This part holds three upright crank shafts of an orbital shaker parallel, and carries the motor. Positions are in mm from the front shaft's axis; heights are from the flat steel floor below.

- Shafts at (0, 0) and (±61, 158). Each runs in two bearings, 26 outside and 8 wide, with a 12 mm spacer between; the lower one starts at height 5. A 1.2 mm bore circlip stops them rising.
- Each shaft's washers and clip, 16 across, are fitted from below.
- Motor plate: M4 screws at (±30, 113), height 41. The motor, 42 across, hangs between them down to height 13.
- Optical switch: M3 screws at (52, 114) and (70, 114), height 35.
- Floor screws: M5 at (±74, -18) and (±74, 183).
- Room: 89 to each side (cable tie mounts stand beyond), 37 forward; 39 high over the rear shafts.
- Load: 47 N sideways at height 76, turning at 300 rpm.
- 3,000 a year.

Three parallel bores matter most, so I make one casting and bore all the wells in one set-up from a milled underside. Sand-cast iron suits 3,000 a year, and its mass sits low.

Each well is 38 mm across at the top, which leaves 6 mm of wall round the bearings. The bore is 25.99 mm with an M7 fit, because the pull travels round the outer rings and would make loose ones creep. A 5 mm lip with a 22 mm bore carries the lower outer ring and leaves room to fit the shaft's clip. The well is 37 mm high, so 2.7 mm of iron stands above the circlip groove.

The plate is 7 mm thick, 6 mm below the motor. It narrows to 68 mm between front and rear, where no well or screw sits. Motor and switch stand on cast posts, milled on top and tapped blind. Sides have 2° of draft, and 3 mm fillets join wells and posts to the plate.

The model, in CadQuery:

```python
"""Drive base, with its underside on z = 0.

The front shaft's axis is at y = -41 here, so y is 41 less than in the brief.
Names that end in _Z are heights above the bench, which is 18 below the floor.
"""

import math
import cadquery as cq

FLOOR_Z = 18
DRIVE_Y, CRANK_X, CRANK_Y = 38, 61, 79
CRANKS = [(0, DRIVE_Y - CRANK_Y), (CRANK_X, DRIVE_Y + CRANK_Y), (-CRANK_X, DRIVE_Y + CRANK_Y)]
BASE_T, BASE_X, BASE_SCREW_X, BASE_SCREW_YS, CAST_DRAFT = 7, 86, 74, (-59, 142), 2
WELL_D, WELL_H, WELL_BORE, WELL_LIP_BORE, LIP_H, WELL_CHAMFER = 38, 37, 25.99, 22, 5, 0.8  # M7: the load runs round the outer rings
SPAN = 28
CLIP_GROOVE_D, CLIP_GROOVE_W = 27.2, 1.3  # DIN 472
SHOULDER_Z = FLOOR_Z + LIP_H + SPAN
SEAT_L = 29
HEAD_Z = SHOULDER_Z + SEAT_L
BELT_Z = HEAD_Z - 5
BELT_CENTRES = 113
MOTOR_RIM = 8
MOTOR_AT = (0, CRANKS[0][1] + BELT_CENTRES)
MOTOR_SHAFT_L = 20
MOTOR_Z = BELT_Z + MOTOR_RIM / 2 - MOTOR_SHAFT_L  # the pulley is in line when it is flush with the shaft's end
PILLAR_X = 30
PILLAR_D = 13
PILLAR_H = MOTOR_Z - FLOOR_Z
PILLAR_TAP, SENSOR_TAP = 10, 8
SENSOR_AT, SENSOR_Z, SENSOR_PITCH, SENSOR_POST = (CRANK_X, CRANKS[1][1] - 44), 53, 18, (28, 11)


def both(x, *ys):
    return [(side * x, y) for y in ys for side in (-1, 1)]


PILLARS = both(PILLAR_X, MOTOR_AT[1])
SENSOR_SCREWS = [(SENSOR_AT[0] + x, y) for x, y in both(SENSOR_PITCH / 2, SENSOR_AT[1])]
BASE_SCREWS = both(BASE_SCREW_X, *BASE_SCREW_YS)


def turned(*points):
    """A solid of revolution about z, from (radius, z) corners."""
    return cq.Workplane("XZ").polyline(points).close().revolve(360, (0, 0), (0, 1))


def base_casting():
    """The drive base before its holes are cut."""
    front, rear, lean = BASE_SCREW_YS[0] - 13, BASE_SCREW_YS[1] + 12, math.tan(math.radians(CAST_DRAFT))
    half = [(BASE_X, front), (BASE_X, front + 26), (34, -12), (34, 22), (BASE_X, 58), (BASE_X, rear), (40, rear), (26, 112)]
    outline = half + [(-x, y) for x, y in reversed(half)]
    plate = cq.Sketch().polygon(outline + outline[:1]).vertices().fillet(9)
    base = cq.Workplane("XY").placeSketch(plate).extrude(BASE_T, taper=CAST_DRAFT)

    # the posts have their nominal size at the top and widen towards the plate
    for places, d, height in ((CRANKS, WELL_D, WELL_H), (PILLARS, PILLAR_D, PILLAR_H)):
        rise = height - BASE_T
        base = base.union(
            cq.Workplane("XY", origin=(0, 0, BASE_T))
            .pushPoints(places)
            .circle(d / 2 + rise * lean)
            .extrude(rise, taper=CAST_DRAFT)
        )
    rise = SENSOR_Z - FLOOR_Z - BASE_T
    base = base.union(
        cq.Workplane("XY", origin=(0, 0, BASE_T))
        .center(*SENSOR_AT)
        .slot2D(*[size + 2 * rise * lean for size in SENSOR_POST])
        .extrude(rise, taper=CAST_DRAFT)
    )

    top = base.faces("|Z").filter(lambda face: abs(face.Center().z - BASE_T) < 1).val()
    return base.newObject([edge for wire in top.innerWires() for edge in wire.Edges()]).fillet(3)


def blind_tap(d, pitch, depth):
    """A tapped hole below z = 0, with its tap drill three pitches deeper."""
    core, floor = (d - pitch) / 2, -depth - 3 * pitch
    return turned((0, 0), (0, floor - 0.6 * core), (core, floor), (core, -depth), (d / 2, -depth), (d / 2, 0))


well = turned(
    (0, 0),
    (WELL_LIP_BORE / 2, 0),
    (WELL_LIP_BORE / 2, LIP_H),
    (WELL_BORE / 2, LIP_H),
    (WELL_BORE / 2, LIP_H + SPAN),
    (CLIP_GROOVE_D / 2, LIP_H + SPAN),
    (CLIP_GROOVE_D / 2, LIP_H + SPAN + CLIP_GROOVE_W),
    (WELL_BORE / 2, LIP_H + SPAN + CLIP_GROOVE_W),
    (WELL_BORE / 2, WELL_H - WELL_CHAMFER),
    (WELL_BORE / 2 + WELL_CHAMFER, WELL_H),
    (0, WELL_H),
)

base = base_casting()
for x, y in CRANKS:
    base = base.cut(well.translate((x, y, 0)))
base = base.cut(cq.Workplane("XY").pushPoints(BASE_SCREWS).circle(2.5).extrude(BASE_T))
for x, y in PILLARS:
    base = base.cut(blind_tap(4, 0.7, PILLAR_TAP).translate((x, y, PILLAR_H)))
for x, y in SENSOR_SCREWS:
    base = base.cut(blind_tap(3, 0.5, SENSOR_TAP).translate((x, y, SENSOR_Z - FLOOR_Z)))

result = base
```
